- Holds the bearing bush of a jaw pivot in the head of a log grapple.
- Datum: the pivot's axis and the inner face of the head's 10 mm wall plate. The boss passes through this plate, whose hole is cut to suit.
- Around the pivot the plate ends in an ear of 38 mm radius.
- The bush is 39 mm outside and 35 mm long, and is pressed in.
- A moving lever lies 21 mm inside the datum. On the other side a moving face lies 16 mm from it.
- Load: 35 kN across the axis, in the plane of the plate.
- The pivots on both walls must line up.
- Demand: 600 a year.

Between the two moving faces there are 37 mm. A 35 mm long boss takes the whole bush and leaves 1 mm at each end. The bush then carries 35 kN / (35 × 35 mm) = 29 MPa.

The outside is 60 mm, which leaves 7.8 mm of the plate's ear around the hole for a fillet weld. The wall is 10.5 mm thick, enough to stay stiff under the bush.

It is turned from S355 bar, which welds well to the plate. Welding pulls the bore out of round and out of line, so the 39 mm seat is finished afterwards, through both walls in line. Edges have 1 mm chamfers, which also lead the bush in.

CAD program (CadQuery, mm):

```python
"""Head boss, with its seat as finished after welding. z = 0 is its inner end, 20 mm inside the wall plate's inner face; +z points outward."""

import cadquery as cq

BOSS_D = 60
PIVOT_SEAT = 39
HEAD_BOSS_L = 35
EDGE = 1.0  # lead-in at every edge

result = (
    cq.Workplane("XY")
    .circle(BOSS_D / 2)
    .circle(PIVOT_SEAT / 2)
    .extrude(HEAD_BOSS_L)
    .faces("<Z or >Z")
    .edges()
    .chamfer(EDGE)
)
```
